The latitude scale of our sundial folds down flat and swings up to stand at 90°. It needs a support that also stops it upright.

Datum: top of the base, below the scale's pin; x east, y north. The pin is a 1.2 mm coiled spring pin, 6 mm long, running north and south at z = 16.36. The scale's tongue is 2.4 mm wide and 2.28 mm thick, centred on the pin, with a 1.2 mm hole for it and a tail 2.8 mm beyond it. Folded, the scale lies to the west and widens 2.5 mm from the pin. The pin must stay put while the tongue turns.

M2 screws, heads 4 mm across, enter the base at (-4.8, ±4); 4 mm long, they need 2.2 mm in the base. The compass bowl starts at x = -10.4. The base ends at x = -0.9, measured at y = 0. The hour plate, z = 13.7 to 15.2, has a notch here from y = -7 to 5.5, open east of x = -5.4.

A 10 N push east may come 22.4 mm above the pin. Non-magnetic; 1,000 a year.

The support must pass up through the notch, so it is a slim fork, 6.4 mm wide at the top, on a 14 mm foot. Milling it in one piece from free-cutting brass bar keeps pin and foot square. Ordinary nickel plating is magnetic, so the finish is electroless nickel with at least 11% phosphorus, left unbaked.

The slot is 2.65 mm wide, 0.25 mm more than the tongue. The pin has 3.3 mm of its length in the two ears against 2.4 mm in the tongue, so it stays in the ears.

The slot has two depths. Towards the west it is shallow, 2.1 mm below the pin. Further east it drops to 4.2 mm, room for the tail to swing down. The web left between them, 0.86 mm thick, catches the tail at 90°. The push puts 10 × 22.4/2.8 = 80 N on it if the tail bears at its end, and 10 × 22.4/2.1 = 107 N if it bears at the middle of the web's top edge. At the tongue's sides the slot's round corners raise that edge to 1.66 mm below the pin, which makes it 10 × 22.4/1.66 = 135 N, so this web is the first thing to test.

A 0.8 mm chamfer on the top west edge gives the wide part of the scale 0.4 mm of room as it swings. The foot is 1.8 mm thick, which leaves the screws their 2.2 mm.

CAD program (OpenSCAD, mm):

```openscad
// Arc bracket.

$fn = 96;

SCREW_SPAN = 8;
M2_FIT = 2.1;  // jig-drilled holes, by which the screws line up the bracket
PIN_HOLE = 1.2;
PLATE_T = 1.52;
PLATE_Z = 13.7;
PLATE_TOP = PLATE_Z + PLATE_T;
FOOT_T = 1.8;
ARC_T = 2.28;
ARC_PIN_Z = PLATE_TOP + ARC_T / 2;
FORK_W = 6.4;
FORK_SLOT = 2.65;
FORK_WALL = 1.4;
FORK_BACK = 2;
FORK_EDGE = 0.8;
FORK_ROOT_W = 7.6;
FORK_FLOOR = 2.1;  // below the pin
FORK_POCKET = 4.2;  // below the pin
FORK_CORNER = 0.9;  // inside corners
ARC_FOOT = 8;
ARC_FOOT_W = 14;
ARC_STEP_H = 2.5;
ARC_SCREW = 4.8;
PAIR = [-SCREW_SPAN / 2, SCREW_SPAN / 2];
ARC_SCREWS = [for (s = PAIR) [-ARC_SCREW, s]];
EPS = 0.01;

function symmetric(half) =
    concat(half, [for (i = [len(half) - 1 : -1 : 0]) [-half[i][0], half[i][1]]]);

// Seen from the east: across the bracket, and up.
module arc_bracket_outline() {
    // the inside corners at the root of the fork
    offset(r = -FORK_CORNER) offset(delta = FORK_CORNER)
        polygon(symmetric([
            [ARC_FOOT_W / 2, 0],
            [ARC_FOOT_W / 2, ARC_STEP_H],
            [FORK_ROOT_W / 2, ARC_STEP_H],
            [FORK_W / 2, ARC_PIN_Z - FORK_FLOOR],
            [FORK_W / 2, ARC_PIN_Z + FORK_WALL]
        ]));
}

module bracket() {
    difference() {
        translate([-FORK_BACK, 0, 0])
            rotate([90, 0, 90])
                linear_extrude(FORK_BACK + FORK_WALL)
                    arc_bracket_outline();
        translate([-FORK_BACK, 0, ARC_PIN_Z + FORK_WALL])
            rotate([0, 45, 0])
                cube([FORK_EDGE * sqrt(2), FORK_W + 1, FORK_EDGE * sqrt(2)], center = true);
    }
}

module foot() {
    translate([-ARC_FOOT, -ARC_FOOT_W / 2, 0])
        cube([ARC_FOOT, ARC_FOOT_W, FOOT_T]);
}

module slot(x, depth) {
    translate([x, 0, ARC_PIN_Z + FORK_WALL])
        rotate([90, 0, 90])
            linear_extrude(FORK_WALL - x + EPS)
                offset(r = FORK_CORNER) offset(delta = -FORK_CORNER)
                    square([FORK_SLOT, 2 * (depth + FORK_WALL)], center = true);
}

module screw_holes() {
    for (p = ARC_SCREWS)
        translate([p[0], p[1], -EPS])
            cylinder(d = M2_FIT, h = FOOT_T + 2 * EPS);
}

module pin_hole() {
    translate([0, 0, ARC_PIN_Z])
        rotate([90, 0, 0])
            cylinder(d = PIN_HOLE, h = 2 * FORK_W, center = true);
}

difference() {
    union() {
        bracket();
        foot();
    }
    // the web between them stops the raised arc
    slot(-FORK_BACK - EPS, FORK_FLOOR);
    slot(-ARC_T / 2, FORK_POCKET);
    screw_holes();
    pin_hole();
}
```
